Design the housing for a small aircraft camera that tilts about a level axis, driven from its right-hand side.

Datum: the housing's centre, on the tilt axis.
- Motor face: 34 mm to the right, 25 mm across, with three M2 threads on a 17 mm circle, one forward. Leads enter through its 7 mm bore.
- Camera: 55 g, a 24 mm cube centred 6 mm behind, with a 16 mm lens reaching 23 mm forward. Two screw ears lie 12 mm to the right, 6 mm behind and 16 mm above and below.
- Window: glass, 26 × 1.5 mm, ahead of the lens.
- A separate cap closes the left side from 18 mm outward. Its three 2.2 mm screws lie 24.5 mm from the axis, at 0, 125 and 235 degrees from the rear.
- An arm stands 35 mm behind the centre.
- Tilt: 33 degrees up, 93 down. It ends in a notch in the motor cup's rim, 14 to 16 mm from the axis and 35 to 37.5 mm to the right, from 45 degrees above forward to 105 below.
- Rain and dust; 200 a year.

A shape that tilts close to an arm should be round about its axis. A 66 mm sphere clears the arm by 2 mm at every angle and holds the camera. It is sintered in PA12 with a 1.8 mm wall, and the open left side lets out the powder and lets in the camera.

On the right the shell thickens to a flat 5 mm pad for the motor's screws, with a 7 mm hole for the leads. Beside it a lug 24 degrees wide runs in the cup's notch: 150 degrees of notch less 24 leaves the 126 of tilt.

Two posts carry the camera's ears and three more take the cap's screws. All have 1.7 mm pilot holes, so the screws form their own threads.

In front, a 34 mm barrel ends 35.5 mm from the centre. The window sits in a 26.4 mm recess, 1 mm below the rim, which shields the glass from knocks. The opening behind it is 22 mm.

The joint with the cap is sealed with silicone, because two sintered faces about 2 mm wide that meet flat, with no lip or gasket, do not keep out rain by themselves. The cap's screws lie just inside these faces, so water could also seep in past their heads. A thin bead is therefore laid along the shell's face and round each of the three screw holes before the cap is screwed on, and the window is glued in all round with the same silicone. It is a neutral-curing kind, since the acid that other kinds give off would corrode the camera's electronics. Whoever takes the cap off must clean the faces and lay a new bead.

CAD program (CadQuery, mm):

```python
"""Camera ball."""

import math
import cadquery as cq

M2_CLEAR = 2.3
PILOT_22 = 1.7
BALL_D = 66
GM_D = 25
GM_H = 13
GM_BOLTS = 8.5
GM_BORE = 7
GM_ANGLES = (-90, 30, 150)
CUP_D = 32
CUP_LIP = 12
PITCH_SIDE = 47
STOP_LUG, STOP_NOTCH = 24, 2.5  # a lug of so many degrees runs in a notch of the cup's lip
GM_GRIP = 5
BALL_WALL = 1.8
BALL_SPLIT = 18  # the joint with the cap, sealed with a bead of neutral-curing silicone
LENS_D = 34
LENS_OUT = 35.5
WINDOW_D = 26
WINDOW_T = 1.5
BALL_SCREW_R = 24.5
BALL_SCREW_ANGLES = (0, 125, 235)
CAMERA_W, CAMERA_EARS = 24, [(6, 16), (6, -16)]


def polar(radius, angle):
    return radius * math.cos(math.radians(angle)), radius * math.sin(math.radians(angle))


GM_HOLES = [polar(GM_BOLTS, a) for a in GM_ANGLES]
PITCH_SEAT = cq.Plane(origin=(-PITCH_SIDE, 0, 0), xDir=(0, 0, -1), normal=(1, 0, 0))  # the motor's seat in its cup, z toward the ball
PITCH_FLANGE = cq.Plane(origin=(GM_H - PITCH_SIDE, 0, 0), xDir=(0, 0, -1), normal=(1, 0, 0))
BALL_POSTS = [polar(BALL_SCREW_R, a) for a in BALL_SCREW_ANGLES]


def stop_lug(toward, high):
    """In a cup's frame: the lug of the link that its motor turns."""
    inner, outer = GM_D / 2 + 0.5, CUP_D / 2
    start, end = toward - STOP_LUG / 2, toward + STOP_LUG / 2
    low = CUP_LIP - STOP_NOTCH + 0.5
    return (
        cq.Workplane(PITCH_SEAT)
        .workplane(offset=low)
        .moveTo(*polar(inner, start))
        .lineTo(*polar(outer, start))
        .threePointArc(polar(outer, toward), polar(outer, end))
        .lineTo(*polar(inner, end))
        .threePointArc(polar(inner, toward), polar(inner, start))
        .close()
        .extrude(high - low)
    )


def yz_at(x):
    return cq.Workplane("YZ", origin=(x, 0, 0))


room = (
    yz_at(0)
    .sphere(BALL_D / 2 - BALL_WALL)
    .intersect(yz_at(GM_H - PITCH_SIDE + GM_GRIP).rect(2 * BALL_D, 2 * BALL_D).extrude(2 * BALL_D))
)
post = (
    yz_at(BALL_SPLIT)
    .center(BALL_SCREW_R, 0)
    .circle(2.8)
    .extrude(-8)
    .union(yz_at(BALL_SPLIT).center(BALL_SCREW_R + 5, 0).rect(10, 4).extrude(-8))
)
for angle in BALL_SCREW_ANGLES:
    room = room.cut(post.rotate((0, 0, 0), (1, 0, 0), angle))
room = room.cut(yz_at(-CAMERA_W / 2).pushPoints(CAMERA_EARS).circle(2.8).extrude(-BALL_D / 2))

lens_plane = cq.Workplane("XZ", origin=(0, -LENS_OUT, 0))
lens = lens_plane.circle(LENS_D / 2).extrude(-10).faces("<Y").edges().chamfer(1.2)

ball = (
    yz_at(0)
    .sphere(BALL_D / 2)
    .union(cq.Workplane(PITCH_FLANGE).circle(GM_D / 2 - 0.5).extrude(8))
    .union(stop_lug(-90, GM_H + 6))
    .union(lens)
    .copyWorkplane(cq.Workplane("XZ", origin=(0, -LENS_OUT, 0)))
    .cboreHole(WINDOW_D - 4, WINDOW_D + 0.4, WINDOW_T + 1, 12)
    .cut(room)
    .cut(yz_at(BALL_SPLIT).rect(2 * BALL_D, 2 * BALL_D).extrude(BALL_D))
    .cut(cq.Workplane(PITCH_FLANGE).circle(GM_BORE / 2).extrude(8))
    .cut(cq.Workplane(PITCH_FLANGE).pushPoints(GM_HOLES).circle(M2_CLEAR / 2).extrude(8))
    .cut(yz_at(BALL_SPLIT).pushPoints(BALL_POSTS).circle(PILOT_22 / 2).extrude(-6.5))
    .cut(yz_at(-CAMERA_W / 2).pushPoints(CAMERA_EARS).circle(PILOT_22 / 2).extrude(-6.5))
)

result = ball
```
